- Guides and holds a drone's battery, and carries the electronics deck above it.
- Datum: x = 0 on the centreline, y = 0 midway between the rotors, tail toward +y, z from the ground; mm.
- Battery: 84 wide, 64 high, 200 long, 1.85 kg, top edges bevelled by 5. It slides in from the tail until its front is at y = −88, underside at z = 311. The tail door keeps it there. Landing presses it down with about 150 N.
- Frame plate below: top at z = 306.5, M3 fixings at (±18, −72), (±18, 98). Other screw heads, 5.7 across, stand 1.65 proud of it; those under the tray are at (±46.7, −93.6), (±37.2, −86.2), (±47, −60), (±47, −44), (±39.4, 83.6) and (±48.3, 91.6).
- Power socket: body 23 × 11, centred at x = 0, z = 345, M2.5 fixings 36 apart. It must float 1 each way.
- Deck: underside at z = 380, M3 fixings at (±47, −60), (±47, 52), about 0.25 kg of units.
- Cable bundles climb both sides at x = ±58, y = −71 and 49.5.
- Sixty needed yearly.

The battery slides in blind, so the tray must guide it onto its socket. Rails and side walls do the locating, with 0.5 mm of play each side, and the socket's opening is 25 × 13 mm so that it can float. The last 12 mm at the tail flare out by 4 mm to catch the battery.

Two solid rails, 8 mm wide, stand on the frame plate and take the landing load straight down. Sloping lips over the bevelled edges hold the battery down and leave room for felt strips.

It is printed in ASA on its floor, which gives rails, lips, deck posts and cable anchors in one piece without tools. Walls and floor are 2 mm, with large windows to save mass. Pockets 3 mm deep clear the frame's screw heads. The deck posts are 8.5 mm across, bored 4 mm for threaded inserts.

CAD program (CadQuery, mm):

```python
"""Battery tray."""

import math
import cadquery as cq

MOTOR_XY = 328  # the four rotors stand on a square
ARM_Z = 292  # arm axes, midway between the frame's two plates
SWEEP = {-1: 38, 1: 42}  # front and rear arms, from the x axis
CORNERS = [(-1, -1), (1, -1), (1, 1), (-1, 1)]  # front right, front left, rear left, rear right
M3_CLEAR = 3.4
WALL = 2
PLATE_T = 2
FRAME_GAP = 25
FRAME_TOP = ARM_Z + FRAME_GAP / 2
FRAME_OVER = FRAME_TOP + PLATE_T
ROOT_AT = 308  # from the motor along the arm to the shoulder of its root block, which is bolted to the frame
NECK_L = 54
HEAD_L = 20
ROOT_ROW = 11.5
ROOT_BOLTS = [(NECK_L + x, s * ROOT_ROW) for x in (4, HEAD_L - 4) for s in (-1, 1)]
STRUTS = [(-47, -52), (47, -52)]  # two lengthwise blocks between the frame's plates, screwed from above
BATTERY_W = 84
BATTERY_H = 64
BATTERY_EDGE = 5
BATTERY_Y, BATTERY_Z = -88, 311  # its front face and underside
TRAY_PLAY, TRAY_FRONT, TRAY_TOP, TRAY_RAIL = 0.5, 7, 380, 8
TRAY_MOUTH, TRAY_FLARE = (110, 122), 4
FELT_GAP = 1.5
ANCHOR_X = 56.5
ANCHOR_L = 14
ANCHOR_Y = (-71, 49.5)
ANCHOR_Z = 365
TIE_W = 2.5
TIE_T = 1
TIE_X = (54.5, 59.3)
TRAY_SCREWS = [(x, y) for x in (-18, 18) for y in (-72, 98)]
DECK_POSTS = [(x, y) for x in (-47, 47) for y in (-60, 52)]
SOCKET_Z = 345
SOCKET_PITCH = 36
SOCKET_FLOAT = 1
WEB_HOLES = [(-8, 0), (8, 0)]


def on_arm(corner, along, across=0):
    """A point in plan: along the arm from its motor, and across it toward the flank."""
    (sx, sy), a = corner, math.radians(SWEEP[corner[1]])
    return (sx * (MOTOR_XY - along * math.cos(a) + across * math.sin(a)), sy * (MOTOR_XY - along * math.sin(a) - across * math.cos(a)))


FRAME_BOLTS = [on_arm(c, ROOT_AT + x, y) for c in CORNERS for x, y in ROOT_BOLTS]
STRUT_SCREWS = [(x, y + along) for x, y in STRUTS for along, _ in WEB_HOLES]


def post(d, z0, z1, spots):
    return cq.Workplane("XY", origin=(0, 0, z0)).pushPoints(spots).circle(d / 2).extrude(z1 - z0)


def block(xs, ys, zs):
    size = [abs(b - a) for a, b in (xs, ys, zs)]
    return cq.Workplane("XY", origin=(min(xs), min(ys), min(zs))).box(*size, centered=False)


def both_sides(half):
    return [*half, *[(-x, z) for x, z in reversed(half)]]


def section(points, y):
    """A closed wire through points (x, z) at y."""
    return cq.Wire.makePolygon([cq.Vector(x, y, z) for x, z in points], close=True)


def loft(sections):
    return cq.Workplane(obj=cq.Solid.makeLoft(sections, True))


ANCHORS = [(s, y) for s in (-1, 1) for y in ANCHOR_Y]
TRAY_X, TRAY_FLOOR, TRAY_RIM, TRAY_LIP = BATTERY_W / 2 + TRAY_PLAY, FRAME_OVER + WALL, TRAY_TOP - 2, 4.5
LIP_Z = BATTERY_Z + BATTERY_H - BATTERY_EDGE - TRAY_PLAY + FELT_GAP * math.sqrt(2)  # where a lip leaves the wall


def tray_section(y, flare=0):
    return section(both_sides([(TRAY_X + WALL + flare, FRAME_OVER), (TRAY_X + WALL + flare, TRAY_RIM + flare)]), y)


def tray_room(y, flare=0):
    x, rail, lip = TRAY_X + flare, BATTERY_Z - flare / 2, LIP_Z + flare
    return section(both_sides([(TRAY_X - TRAY_RAIL, TRAY_FLOOR), (TRAY_X - TRAY_RAIL, rail), (x, rail), (x, lip), (x - TRAY_LIP, lip + TRAY_LIP), (x - TRAY_LIP, TRAY_RIM + flare + 1)]), y)


# Rails with a flared mouth for the battery, a seat for its socket, posts for the deck and anchors for the harness
x, front, (throat, mouth) = TRAY_X, BATTERY_Y - TRAY_FRONT, TRAY_MOUTH
tray = loft([tray_section(front), tray_section(throat), tray_section(mouth, TRAY_FLARE)])
tray = tray.cut(loft([tray_room(BATTERY_Y), tray_room(throat), tray_room(mouth, TRAY_FLARE)]))

tray = tray.cut(
    cq.Workplane("YZ")
    .pushPoints([(y, SOCKET_Z - 2) for y in (-29, 21, 82)])
    .polygon(4, 30 * math.sqrt(2))
    .extrude(x + WALL, both=True)
)
for y, length in ((-35, 50), (25, 50), (72, 32), (mouth, 30)):
    window = block((-27, 27), (y - length / 2, y + length / 2), (FRAME_OVER, TRAY_FLOOR))
    tray = tray.cut(window.edges("|Z").fillet(5))

for s in (-1, 1):
    tray = tray.cut(block((s * 24, s * x), (front, BATTERY_Y - WALL), (BATTERY_Z + 4, TRAY_TOP)))
tray = tray.cut(block((-24, 24), (front, BATTERY_Y - WALL), (SOCKET_Z + 9, TRAY_TOP)))

anchor = [(x + 1, ANCHOR_Z - 5 - ANCHOR_X + x + 1), (ANCHOR_X, ANCHOR_Z - 5), (ANCHOR_X, ANCHOR_Z + 5), (x + 1, ANCHOR_Z + 5)]
for s, y in ANCHORS:
    tray = tray.union(
        cq.Workplane("XZ", origin=(0, y, 0))
        .polyline([(s * u, v) for u, v in anchor])
        .close()
        .extrude(ANCHOR_L / 2, both=True)
    )
    tray = tray.cut(block((s * TIE_X[0], s * (TIE_X[0] - TIE_T - 1)), (y - ANCHOR_L / 2, y + ANCHOR_L / 2), (ANCHOR_Z - TIE_W / 2 - 0.5, ANCHOR_Z + TIE_W / 2 + 0.5)))

tray = (
    tray.union(post(8.5, FRAME_OVER, TRAY_TOP, DECK_POSTS))
    .cut(post(4, TRAY_TOP - 6, TRAY_TOP, DECK_POSTS))
    .cut(post(M3_CLEAR, FRAME_OVER, TRAY_FLOOR, TRAY_SCREWS))
    .cut(post(6.4, FRAME_OVER, FRAME_OVER + 3, FRAME_BOLTS + STRUT_SCREWS))  # over the heads of the frame's bolts
    .cut(block((-11.5 - SOCKET_FLOAT, 11.5 + SOCKET_FLOAT), (front, BATTERY_Y), (SOCKET_Z - 5.5 - SOCKET_FLOAT, SOCKET_Z + 5.5 + SOCKET_FLOAT)))
    .cut(
        cq.Workplane("XZ", origin=(0, front, 0))
        .pushPoints([(s * SOCKET_PITCH / 2, SOCKET_Z) for s in (-1, 1)])
        .circle(3.5 / 2)
        .extrude(-(TRAY_FRONT - 1.6))
    )
)

result = tray
```
